A conveyor bed rests on four posts and must slope by at least 5 percent either way; this part links post and bed. Take the M10 pivot bolt as datum. The post has a flat outer face 76.2 mm wide that ends 82.6 mm above it, with a round hole at the pivot and a square one, 63.5 mm above, for a second M10 square-neck bolt. The bed's rail lies 101.6 mm above, its web 40 mm inboard of the post's face, and is held by two M6 bolts 110 mm apart and 24.8 mm inboard. A sloped bed spans less than a level one, so these bolts need 4 mm of movement each way along the bed. The next bed begins 97 mm to one side. The load is up to 3.1 kN, indoors, and 32,000 pieces are needed a year.

The rail sits well inboard of the post, so the part is an angle: a skirt against the post's outer face and a flange turned in under the rail. A progressive die makes it, followed by tumbling and zinc plating.

The offset sets the thickness. 3,100 N × 40 mm = 124 N·m on a bend 190 mm wide gives 537 MPa in 2.7 mm sheet, above yield. With 4.5 mm S235 it is 193 MPa if the full width shares it, to be tested.

The 190 mm width keeps the outer end 2 mm inside the bed's end while the M6 bolts sit mid-slot. At the end of their 4 mm it stands 2 mm past, but below the next bed's rail. It is the bed that slides; this part stays on its post. In a straight line of beds the next pivot is 2 × 97 = 194 mm away, so the two pivot tops keep 194 − 190 = 4 mm between them. Below, the skirt narrows to 62 mm. A square hole holds the pivot bolt's neck. The second bolt runs in an arc slot of 63.5 mm radius, 12 mm wide to clear its neck, and allows about 28° each way, far more than the slope needs. Two 7 × 14 mm slots in the flange give the M6 bolts their 4 mm each way.

The model, in FreeCAD:

```python
"""Pivot top. About its pivot hole; the flange turns inward under the rail."""

import FreeCAD as App
import Part
from FreeCAD import Vector

CORNER = 3
BETWEEN = 406.4
STAND_W = 490  # over the uprights
TOP_W, TOP_H, TOP_SKIRT, TOP_NOSE, TOP_CORNER = 190, 120, 38, 62, 10
TOP_T = 4.5  # 7 gauge: its flange carries the rail's web 40 inboard of the upright
PIVOT_DROP, ARC_R, ARC_ANGLE = 101.6, 63.5, 60
ARC_W = 12
TOP_BOLTS, TOP_BOLT_OUT = 110, 17  # apart, and out from the rail's inner face
TOP_SLOT_W, TOP_SLOT_L = 7, 14  # a sloped bed spans less than a level one, and anchored stands can't follow it
SLOT_W = 10.8
TOP_FLANGE = (STAND_W - BETWEEN) / 2 + TOP_T

X, Y, Z = Vector(1, 0, 0), Vector(0, 1, 0), Vector(0, 0, 1)


def formed_section(start, end, depth, t):
    """A formed L in the YZ plane, its back on the y axis and its flange at the end."""
    x = -TOP_W / 2
    bend = Vector(x, end - 2 * t, 2 * t)
    diagonal = Vector(0, 1, -1).normalize()
    p = [
        Vector(x, start, 0),
        Vector(x, end - 2 * t, 0),
        Vector(x, end, 2 * t),
        Vector(x, end, depth),
        Vector(x, end - t, depth),
        Vector(x, end - t, 2 * t),
        Vector(x, end - 2 * t, t),
        Vector(x, start, t),
    ]
    edges = [
        Part.makeLine(p[0], p[1]),
        Part.Arc(p[1], bend + diagonal * (2 * t), p[2]).toShape(),
        Part.makeLine(p[2], p[3]),
        Part.makeLine(p[3], p[4]),
        Part.makeLine(p[4], p[5]),
        Part.Arc(p[5], bend + diagonal * t, p[6]).toShape(),
        Part.makeLine(p[6], p[7]),
        Part.makeLine(p[7], p[0]),
    ]
    return Part.Face(Part.Wire(edges))


def arc_slot(radius, width, start, end):
    """A round-ended slot along an arc about the origin, in the XY plane."""
    r = width / 2
    first = App.Rotation(Z, start).multVec(X * radius)
    last = App.Rotation(Z, end).multVec(X * radius)
    edges = [
        Part.makeCircle(radius + r, Vector(0, 0, 0), Z, start, end),
        Part.makeCircle(r, last, Z, end, end + 180),
        Part.makeCircle(radius - r, Vector(0, 0, 0), Z, start, end),
        Part.makeCircle(r, first, Z, start + 180, start + 360),
    ]
    return Part.Face(Part.Wire(edges))


def bolt_slot(centre, length, width):
    """A round-ended slot along x, in the XZ plane."""
    r = width / 2
    half = length / 2 - r
    a = centre + Vector(-half, 0, -r)
    b = centre + Vector(half, 0, -r)
    c = centre + Vector(half, 0, r)
    d = centre + Vector(-half, 0, r)
    edges = [
        Part.makeLine(a, b),
        Part.Arc(b, centre + X * (length / 2), c).toShape(),
        Part.makeLine(c, d),
        Part.Arc(d, centre - X * (length / 2), a).toShape(),
    ]
    return Part.Face(Part.Wire(edges))


skirt_y = PIVOT_DROP - TOP_SKIRT
nose_y = PIVOT_DROP - TOP_H

skirt = formed_section(skirt_y, PIVOT_DROP, TOP_FLANGE, TOP_T).extrude(X * TOP_W)
nose = Part.Face(Part.makePolygon([
    Vector(-TOP_W / 2, skirt_y, 0),
    Vector(-TOP_NOSE / 2, nose_y, 0),
    Vector(TOP_NOSE / 2, nose_y, 0),
    Vector(TOP_W / 2, skirt_y, 0),
    Vector(-TOP_W / 2, skirt_y, 0),
])).extrude(Z * TOP_T)
top = skirt.fuse(nose).removeSplitter()

plate_corners = [
    e for e in top.Edges
    if e.BoundBox.XLength < 0.01 and e.BoundBox.YLength < 0.01 and e.CenterOfMass.y < skirt_y + 0.01
]
top = top.makeFillet(TOP_CORNER, plate_corners)
flange_corners = [
    e for e in top.Edges
    if e.BoundBox.XLength < 0.01 and e.CenterOfMass.z > TOP_FLANGE - 0.01
]
top = top.makeFillet(CORNER, flange_corners)

cuts = [
    arc_slot(ARC_R, ARC_W, 90 - ARC_ANGLE / 2, 90 + ARC_ANGLE / 2).extrude(Z * TOP_T),
    Part.makeBox(SLOT_W, SLOT_W, TOP_T, Vector(-SLOT_W / 2, -SLOT_W / 2, 0)),  # takes the pivot bolt's square neck
]
for x in (-TOP_BOLTS / 2, TOP_BOLTS / 2):
    centre = Vector(x, PIVOT_DROP, TOP_FLANGE - TOP_BOLT_OUT)
    cuts.append(bolt_slot(centre, TOP_SLOT_L, TOP_SLOT_W).extrude(Y * -TOP_T))
for tool in cuts:
    top = top.cut(tool)

result = top
Part.show(result)
```
